Water enters a pool robot's filter upward through a level window, 72 mm wide and 20 mm from front to rear, and something must let it in freely and keep leaves and sand from falling out when the pump stops. Three plastic studs of 3 mm stand in front of the window, 26 mm apart with the middle one on its centre line, 4 mm ahead of its front edge; their heads are formed by heat once the part lies on them, 1 mm above the surface. The level surface is about 80 mm wide. At its height a wall runs 5.8 mm ahead of the studs' centres and, round a corner of 11 mm radius, 8.8 mm beyond the window's outer end. About 5 m³/h passes each window. We use 40,000 a year, in chlorinated water.

Flow one way and none the other calls for a check valve, and a flat rubber sheet does it without a hinge. The inflow lifts the free edge. When the flow stops, the sheet falls back, and the dirt on top helps to press it shut.

I cut it from 1 mm EPDM, which withstands chlorinated water. The 1 mm also fits exactly under the studs' heads. Outline and holes come from one stroke of a steel-rule die, so no mould is needed.

The flap measures 77 x 31 mm with 2 mm corners. It overlaps the window by 2.5 mm at each side and 2.4 mm at the rear, enough to bridge the edge without dragging on the walls. In front it reaches 8.6 mm past the window, which gives the three holes material all round. They are 3.15 mm, so the sheet drops over the studs by hand.

CAD program (CadQuery, mm):

```python
"""Intake flap. A rubber flap that the inflow lifts, and that keeps the dirt in when the pump stops.

The origin is the middle of its underside, on the window's centre line and 6.9 mm behind the window's front edge; y points to the rear, z up.
INTAKE_X, INTAKE_Y and VALVE_PEGS are places in the robot, not in the flap.
"""

import cadquery as cq

INTAKE_X = (6, 86)
INTAKE_Y = (90, 110)
VALVE_PEGS = (20, 46, 72)
STUD_D = 3
VALVE, VALVE_HOLE_D = (INTAKE_X[1] - INTAKE_X[0] - 3, INTAKE_Y[1] - INTAKE_Y[0] + 11, 1), STUD_D + 0.15
VALVE_HOLES = [(x - sum(INTAKE_X) / 2, 4.6 - VALVE[1] / 2) for x in VALVE_PEGS]

valve = (
    cq.Workplane("XY")
    .box(*VALVE, centered=(True, True, False))
    .edges("|Z")
    .fillet(2)
    .cut(cq.Workplane("XY").pushPoints(VALVE_HOLES).circle(VALVE_HOLE_D / 2).extrude(VALVE[2]))
)

result = valve
```
